Twelve of these a year tie the feet of a small conveyor's stand together and fix it to a concrete floor.

The stand has four legs of 40 mm square steel tube that reach the floor. On each side, the two legs' centres are 575 mm apart, and this piece fills the gap between their facing sides. It becomes a permanent part of the stand and is painted with it.

The legs carry the weight themselves, about 105 kg with a full belt. This piece must keep them square and stop the stand from creeping as the belt starts and stops. Two M10 floor anchors are set through it from above, once the stand is in place. It may not stand out beyond the legs' faces, where people walk.

The natural choice is the legs' own section: 40 mm square S235 tube with a 2 mm wall. It meets them flush, and there is no second square size to stock.

The length is 575 − 40 = 535 mm, with plain square saw cuts. Nothing needs shaping at the joint.

Two upright sleeves, each over an 11 mm hole in the lower wall, take the M10 anchors. They lie 60 mm from each end, which leaves 415 mm between them. The spacing resists twisting of the stand, and the 60 mm leaves room beside the leg for a drill and a spanner.

The weight goes down the legs, so the thin wall carries only the tie and anchor forces. Alone, the top wall would fail under the anchors' clamping: tightened with 30 N m, an M10 anchor pulls with about 30 / (0.2 × 0.010) = 15,000 N, while the top wall dishes under a 20 mm washer at about 4π × (235 × 2² / 4) × 18 / (18 − 10) = 6,600 N. So each anchor has an S235 sleeve of 18 mm outside, 12 mm bore and 42 mm length, which passes an 18.5 mm hole in the top wall and stands on the lower wall, which lies on the concrete. The pull loads the sleeve with 15,000 / (π × (18² − 12²) / 4) = 106 N/mm², under half of the steel's 235. The sleeve comes 4 mm out of the top and is welded round there, with the weld kept below the washer.

The tube is sawn, drilled, fitted with its sleeves, welded into the stand and painted with it.

The part in build123d (millimetres):

```python
"""Low infeed sill. It lies along Z from one end, with its top toward +Y."""

from functools import cache
from build123d import *

def grid(xs, ys, zs):
    return [(x, y, z) for x in xs for y in ys for z in zs]


def both(v):
    return -v, v


FRONT = (0, -1, 0)
CLEAR = {3: 3.4, 4: 4.5, 5: 5.5, 6: 6.6, 8: 9, 10: 11, 12: 13.5}  # ISO 273 medium
ANCHOR_IN = 60
ANCHOR_SLEEVE, ANCHOR_SLEEVE_HOLE = (18, 12, 42), 18.5  # outside, bore and length; it carries an anchor's clamping past the thin top wall
INFEED_LEG = 40
INFEED_LEG_WALL = 2
INFEED_LEGS = {"low": (190, 765), "high": (375, 765)}  # middles of the legs along each of two conveyors, from the drum at one end


def facing(point, way):
    return Plane(origin=point, z_dir=way).location


def pegs(points, way, d, length, mode=Mode.ADD):
    with Locations(*[facing(p, way) for p in points]):
        Cylinder(d / 2, length, align=(Align.CENTER, Align.CENTER, Align.MIN), mode=mode)


def drill(points, way, d, depth):
    pegs(points, way, d, depth, Mode.SUBTRACT)


def polygon(outline, plane=Plane.XY, radius=0):
    with BuildSketch(plane) as sketch:
        with BuildLine():
            Polyline(*outline, close=True)
        make_face()
        if radius:
            fillet(sketch.vertices(), radius)
    return sketch.sketch


def prism(outline, low, high, plane=Plane.XY, radius=0, mode=Mode.ADD):
    extrude(polygon(outline, plane.offset(low), radius), high - low, dir=plane.z_dir, mode=mode)


def rectangle(xs, ys):
    return [(xs[0], ys[0]), (xs[1], ys[0]), (xs[1], ys[1]), (xs[0], ys[1])]


def box_tube(w, h, wall, length, radius=None):
    """Hollow section along Z; steel has corners of twice its wall."""
    radius = 2 * wall if radius is None else radius
    prism(rectangle(both(w / 2), both(h / 2)), 0, length, radius=radius)
    prism(rectangle(both(w / 2 - wall), both(h / 2 - wall)), 0, length, radius=max(radius - wall, 0), mode=Mode.SUBTRACT)


def infeed_tube(length, anchored=False):
    with BuildPart() as p:
        box_tube(INFEED_LEG, INFEED_LEG, INFEED_LEG_WALL, length)
        if anchored:
            outside, bore, long = ANCHOR_SLEEVE
            anchors, sleeve_tops = (grid([0], [y], (ANCHOR_IN, length - ANCHOR_IN)) for y in (INFEED_LEG / 2, INFEED_LEG_WALL - INFEED_LEG / 2 + long))
            drill(anchors, FRONT, ANCHOR_SLEEVE_HOLE, INFEED_LEG / 2)
            pegs(sleeve_tops, FRONT, outside, long)  # stands on the lower wall; the weld round its top isn't drawn
            drill(sleeve_tops, FRONT, bore, long)
            drill(anchors, FRONT, CLEAR[10], INFEED_LEG)
    return p.part


@cache
def make_low_infeed_sill():
    return infeed_tube(INFEED_LEGS["low"][1] - INFEED_LEGS["low"][0] - INFEED_LEG, anchored=True)


result = make_low_infeed_sill()
```
